The tail of a two-wheeled robot rests on a small roller that must follow every turn. Design the piece that holds the roller and swivels. Heights are above the floor.
- It turns on a steel bush, 4.5 mm across, hanging from the robot's base at 19 mm. The bush's flange, 8 mm across, ends at 18.5, and its lower end is at 14.5.
- A bolt head 5.6 mm across closes the bush from below. A screwdriver must reach it with the roller in place.
- The roller is 13 mm across and 6.8 mm long. It turns on a steel pin 2 × 10 mm, knurled at one end to stand 0.1 mm proud.
- It carries up to 17 N when a hand presses on the robot, the most when the robot has backed and the roller has swung forward.
- Nothing may reach more than 30 mm from the swivel axis.
- 20,000 a year; moulds may have two slides.

To follow a turn, the roller must trail behind the swivel axis. I set 10 mm. The roller's front is then 3.5 mm from the bolt's axis, so a screwdriver passes it.

The fork is an ABS moulding: a plate 1.8 mm thick with two triangular cheeks, which carry the 17 N straight from pin to plate. A collar 1.9 mm high lengthens the bearing. Plate and collar take up 3.7 of the 4 mm between flange and bolt head, so the fork turns with 0.3 mm of end play however tight the bolt is. The bore is 4.7 mm.

The cheeks stand 7.1 mm apart at the plate and open slightly downward for the mould, which leaves the roller free. Their holes are 2 mm. The pin goes in plain end first, and its knurl bites only in the cheek where it enters. The fork is 10 mm wide, so the pin ends flush. A slide on each side forms a cheek and its hole.

CAD program (build123d, mm):

```python
"""Caster fork. z = 0 is the top of its plate, and the collar bears on the bush's flange; the roller trails toward -x."""

import math
from build123d import *

DRAFT, BORE_DRAFT = 1, 0.6
PIN_D = 2  # the roller's knurled pin
BASE_Z = 19
LEAD_IN = 0.3
TRAIL = 10
ROLLER_D = 13
BUSH_D = 4.5
BUSH_FLANGE = 0.5
FORK_FRONT, FORK_REAR, FORK_W, FORK_ROOM, FORK_PLATE, FORK_EYE_R = 4.5, -12.7, 10, 7.1, 1.8, 2.4
FORK_BORE, FORK_COLLAR_D, FORK_COLLAR = BUSH_D + 0.2, 7.6, 1.9
FORK_TOP = BASE_Z - BUSH_FLANGE - FORK_COLLAR
ROLLER_DROP = FORK_TOP - ROLLER_D / 2


def polar(radius, angle):
    return radius * math.cos(angle), radius * math.sin(angle)


with BuildPart() as fork:
    with BuildSketch(Plane.XZ):
        with BuildLine():
            Polyline((FORK_FRONT, -FORK_PLATE), (FORK_FRONT, 0), (FORK_REAR, 0), (FORK_REAR, -FORK_PLATE))
            eye = Vector(-TRAIL, -ROLLER_DROP)
            rear, front = (eye + Vector(polar(FORK_EYE_R, math.radians(a))) for a in (180, 310))
            Line((FORK_REAR, -FORK_PLATE), rear)
            ThreePointArc(rear, eye + Vector(0, -FORK_EYE_R), front)
            Line(front, (FORK_FRONT, -FORK_PLATE))
        make_face()
    extrude(amount=FORK_W / 2, both=True)
    with BuildSketch(Plane.XY.offset(-FORK_PLATE)):
        Rectangle(4 * TRAIL, FORK_ROOM)
    extrude(amount=-FORK_TOP, taper=-BORE_DRAFT, mode=Mode.SUBTRACT)
    with BuildSketch():
        Circle(FORK_COLLAR_D / 2)
    extrude(amount=FORK_COLLAR, taper=DRAFT)
    with Locations((0, 0, FORK_COLLAR)):
        CounterSinkHole(FORK_BORE / 2, FORK_BORE / 2 + LEAD_IN, counter_sink_angle=90)
    with Locations(Plane.XZ), Locations((-TRAIL, -ROLLER_DROP)):
        Hole(PIN_D / 2)

result = fork.part
```
